Upper half of the water tank in a window cleaning robot; part of it shows in the housing. 50,000 a year. Datum: fan axis x=y=0, glass z=0; mm.
- Lower half: ABS, seam z=32.1, x=−74 to 10.5, inner side y=−38.8, outer side a hollow curve of R312.7 about (0,−370.5). Wall 2.2, with a welding tongue 1 high, 1.1 inside the outline.
- Housing opening: x=−26 to 9, y beyond −45.6, corners R4 at the surface, z=48.5; 0.2 wider all round at z=32. It runs on down the housing's side to z=32; that side is a hollow curve, there R310 about (0,−370.5), and leans in by 1°. Finish flush.
- Silicone plug, 2.2 thick, flush too: stopper 6.8 across at (1,−51.5), holding stud 3.8 at (−20,−52). Both grip a 1.8 wall.
- Wick 8 across at (−12,−48), standing up to the tank's roof; keep it upright.
- Felt on the tank's floor, top z=26.1; keep it down in any attitude.
- Watertight, without glue.

The lower half is ABS, so this half is too, and the two are joined by ultrasound. A step in the 2.2 mm wall leaves a 0.9 mm lip outside the tongue, which hides the weld and guides the halves together.

The roof lies at z=46.3 and is 1.8 mm thick, as the plug needs. Where the tank shows, a raised face fills the opening up to z=48.5, with a gap round it of 0.4 mm at the seam and 0.5 mm at the top. The plug lies in a recess of this face, with a 1.4 mm border on three sides.

The face also runs down the housing's side. A solid wall there would be 4.9 mm thick, more than twice the 2.2 mm elsewhere, and the visible side would sink. So a slot from below, 12.4 mm deep, parts the tank's wall from a 1.5 mm outer skin; a 1.5 mm rib at each end joins the two. Both lean in by 1°, so a slot of even width would lock in the mould. It narrows from 1.2 mm at the seam to 0.9 mm at its upper end, while the tank's wall grows from 2.2 to 2.5 mm. The mould's blade for this slot is slender, so it is a hardened insert that can be changed.

The filling hole is 6.4 mm and the stud's hole 3.6 mm, each slightly smaller than the silicone that goes in, so both seal.

Four posts hang from the roof and end at z=25.7. They press 0.4 mm into the felt and keep it on the floor when the robot hangs sideways. Two of them hold its −x end. With these alone the felt would run on to x=7.8, 45 mm past the nearer post, and nothing would press it down round the wick. So the other two stand on either side of the wick, at (−22,−44) and (−3,−44). A short collar, 8.4 mm inside, holds the wick's upper end. Everything draws along z, so the mould needs no slide.

The part in build123d (millimetres):

```python
"""Tank top."""

import functools
import math
from build123d import *

PAD_X, PAD_R = 75, 72.5  # the pads' axes lie at -PAD_X and +PAD_X
LOBE_R, WAIST, FLANK_R = 68, 60.5, 310  # plan at the seam: lobes, half waist, hollow flanks
Z_SEAM = 32
Z_DECK = 48.5
Z_TOP = 65
Z_CAP = 69
CONE_FOOT_R, CONE_TOP_R = 68.4, 52
DRUM_FOOT_R, DRUM_TOP_R, DRUM_BLEND = 42.6, 41.6, 2
TOP_ROUND = 1.2
SHOULDER_ROUND = 0.8
HATCH_X0, HATCH_X1, HATCH_Y, HATCH_R = -26, 9, -45.6, 4  # where the tank shows through the top shell
WALL, SIDE_WALL, DRAFT = 2, 2.2, 1
THIN = 1.8
TANK_X0, TANK_X1, TANK_Y, Z_TANK, Z_TANK_SEAM, Z_TANK_TOP, TANK_WALL = -74, 10.5, -38.8, 22.8, 32.1, 46.3, 2.2
FILL = (1, -51.5)
FILL_D = 6.4
TETHER = (-20, -52)
TETHER_D = 3.6
BORDER = 1.6
FACE_SKIN = 1.5  # the face's outer skin, down the housing's side
TONGUE_H = 1
SEAM_LIP = 0.9
MIST = (-12, -48)
WICK_D = 8
FELT_T, FELT_POSTS = 1.5, [(-62, -51), (-37, -50), (-22, -44), (-3, -44)]  # the last two stand on either side of the wick
SUB, CUT_TO = Mode.SUBTRACT, Mode.INTERSECT
UP = (Align.CENTER, Align.CENTER, Align.MIN)


def belt(wheels, grow=0.0):
    """The outline that runs anticlockwise round circles (x, y, r), grown by an offset; a negative r is a hollow curve."""
    wheels = [(Vector(x, y), r + grow) for x, y, r in wheels]
    runs = []
    for (a, ra), (b, rb) in zip(wheels, wheels[1:] + wheels[:1]):
        way = (b - a).normalized()
        out = way.rotate(Axis.Z, -math.degrees(math.acos(max(-1, min(1, (ra - rb) / (b - a).length)))))
        runs.append((a + out * ra, b + out * rb, out.rotate(Axis.Z, 90)))
    edges = []
    for (start, end, heading), following in zip(runs, runs[1:] + runs[:1]):
        edges += [Edge.make_line(start, end), Edge.make_tangent_arc(end, heading, following[0])]
    return Face(Wire(edges))


def box_plan(x0, x1, y0, y1, r):
    return [(x0 + r, y0 + r, r), (x1 - r, y0 + r, r), (x1 - r, y1 - r, r), (x0 + r, y1 - r, r)]


def body_plan(grow=0.0):
    """Two lobes and the hollow flanks between them."""
    reach = LOBE_R + FLANK_R
    lean = math.asin(PAD_X / reach)
    x, y = PAD_X - (LOBE_R + grow) * math.sin(lean), (LOBE_R + grow) * math.cos(lean)
    waist, end = reach * math.cos(lean) - FLANK_R + grow, PAD_X + LOBE_R + grow
    points = [(-x, -y), (0, -waist), (x, -y), (end, 0), (x, y), (0, waist), (-x, y), (-end, 0), (-x, -y)]
    return Face(Wire([Edge.make_three_point_arc(*points[k : k + 3]) for k in (0, 2, 4, 6)]))


def prism(face, z0, z1, draft=DRAFT, mode=Mode.ADD):
    """Extrudes an outline from z0 to z1; it narrows on the way by the draft."""
    face = face.faces()[0].moved(Location((0, 0, z0)))
    face = face if face.normal_at().Z * (z1 - z0) > 0 else -face
    return extrude(face, abs(z1 - z0), taper=draft, mode=mode)


def posts(places, d, z0, z1, draft=DRAFT, mode=Mode.ADD):
    """Round bosses or holes of diameter d at z0, which narrow toward z1."""
    high = abs(z1 - z0)
    with Locations(*[Location((x, y, z0), (0 if z1 > z0 else 180, 0, 0)) for x, y in places]):
        if draft:
            return Cone(d / 2, d / 2 - high * math.tan(math.radians(draft)), high, align=UP, mode=mode)
        return Cylinder(d / 2, high, align=UP, mode=mode)


def slab(x0, x1, y0, y1, z0, z1, draft=DRAFT, mode=Mode.ADD):
    return prism(Face(Wire.make_polygon([(x0, y0), (x1, y0), (x1, y1), (x0, y1)])), z0, z1, draft, mode)


def turned(points, x=0.0, y=0.0, mode=Mode.ADD):
    """Revolves a section of (r, z) or (r, z, corner radius) about the upright through x, y."""
    face = Face(Wire.make_polygon([(x + p[0], y, p[1]) for p in points]))
    for r, z, radius in (p for p in points if len(p) == 3):
        face = face.fillet_2d(radius, [face.vertices().sort_by_distance((x + r, y, z))[0]])
    return revolve(face, Axis((x, y, 0), (0, 0, 1)), mode=mode)


def lean(height, draft=DRAFT):
    return height * math.tan(math.radians(draft))


@functools.cache
def top_skin(depth=0.0):
    """The top shell's outer body, or the body that lies a depth under its surface."""
    slope = (CONE_FOOT_R - CONE_TOP_R) / (Z_TOP - Z_DECK)
    cone_r = lambda z: CONE_FOOT_R - slope * (z - Z_DECK) - depth * math.hypot(1, slope)
    drum_r = lambda z: DRUM_FOOT_R + (DRUM_TOP_R - DRUM_FOOT_R) * (z - Z_DECK) / (Z_TOP - Z_DECK) - depth
    deck, top = Z_DECK - depth, Z_TOP - depth
    with BuildPart() as skin:
        slab(-2 * PAD_X, 2 * PAD_X, -PAD_X, PAD_X, Z_SEAM, deck, 0)
        for x, r in ((-PAD_X, cone_r), (PAD_X, cone_r), (0, drum_r)):
            turned([(0, deck - 1), (r(deck - 1), deck - 1), (r(Z_CAP), Z_CAP), (0, Z_CAP)], x)
        round_drum = lambda p: p.Z < top and abs(p.Y) > 1 and abs(math.hypot(p.X, p.Y) - drum_r(p.Z)) < 0.1
        fillet([edge for edge in skin.edges() if round_drum(edge @ 0.5)], DRUM_BLEND + depth)  # the drum blends into deck and cones
        prism(body_plan(-depth * SIDE_WALL / WALL), Z_SEAM, top, mode=CUT_TO)
        fillet(skin.faces().sort_by(Axis.Z)[-1].edges(), TOP_ROUND)
        if not depth:
            sides = skin.faces().filter_by(lambda face: face.bounding_box().min.Z < Z_SEAM + 1)
            fillet(sides.edges().filter_by_position(Axis.Z, Z_DECK - 1, Z_TOP), SHOULDER_ROUND)
    return skin.part


def ring(r0, r1, z0, z1, x=0.0, y=0.0, draft=DRAFT, mode=Mode.ADD):
    """A round rib between two radii at z0, which thins toward z1."""
    thin = lean(abs(z1 - z0), draft)
    return turned([(r0, z0), (r1, z0), (r1 - thin, z1), (r0 + thin, z1)], x, y, mode)


TANK = [(TANK_X0 + 5, -60.1, 5), (0, -WAIST - FLANK_R, -FLANK_R - 2.7), (TANK_X1 - 4, -53.7, 4), (TANK_X1 - 4, TANK_Y - 4, 4), (TANK_X0 + 4, TANK_Y - 4, 4)]
HATCH = box_plan(HATCH_X0, HATCH_X1, -PAD_R, HATCH_Y, HATCH_R)

with BuildPart() as face:  # flush with the top shell
    prism(belt(HATCH, -0.2), Z_TANK_SEAM, Z_DECK)
    add(top_skin(), mode=CUT_TO)
    prism(belt(HATCH, -0.5 - BORDER + 0.2), Z_DECK, Z_TANK_TOP, mode=SUB)  # the plug lies inside a border
with BuildPart() as slot:  # parts the tank's wall from the face's outer skin, so that the visible side doesn't sink
    ceiling = Z_TANK_TOP - THIN
    prism(belt(HATCH, -0.2 - FACE_SKIN), Z_TANK_SEAM, ceiling)
    prism(body_plan(-FACE_SKIN), Z_SEAM, ceiling, mode=CUT_TO)
    prism(belt(TANK, lean(ceiling - Z_TANK_SEAM, 0.5)), ceiling, Z_TANK_SEAM, 0.5, SUB)  # the tank's wall thickens upward, so the slot draws
with BuildPart() as tank:
    prism(belt(TANK), Z_TANK_SEAM, Z_TANK_TOP)
    add(face.part)
    add(slot.part, mode=SUB)
    prism(belt(TANK, -TANK_WALL), Z_TANK_SEAM, Z_TANK_TOP - THIN, mode=SUB)
    prism(belt(TANK, -SEAM_LIP), Z_TANK_SEAM, Z_TANK_SEAM + TONGUE_H, 5, SUB)
    posts(FELT_POSTS, 3, Z_TANK_TOP - 1, Z_TANK + THIN + FELT_T - 0.4, 0.7)  # hold the felt on the floor
    ring(WICK_D / 2 + 0.2, WICK_D / 2 + 1.5, Z_TANK_TOP - 1, Z_TANK_TOP - THIN - 2.5, *MIST)  # holds the wick's end
    posts([FILL], FILL_D, Z_TANK_TOP, Z_TANK_TOP - THIN, 0, SUB)
    posts([TETHER], TETHER_D, Z_TANK_TOP, Z_TANK_TOP - THIN, 0, SUB)

result = tank.part
```
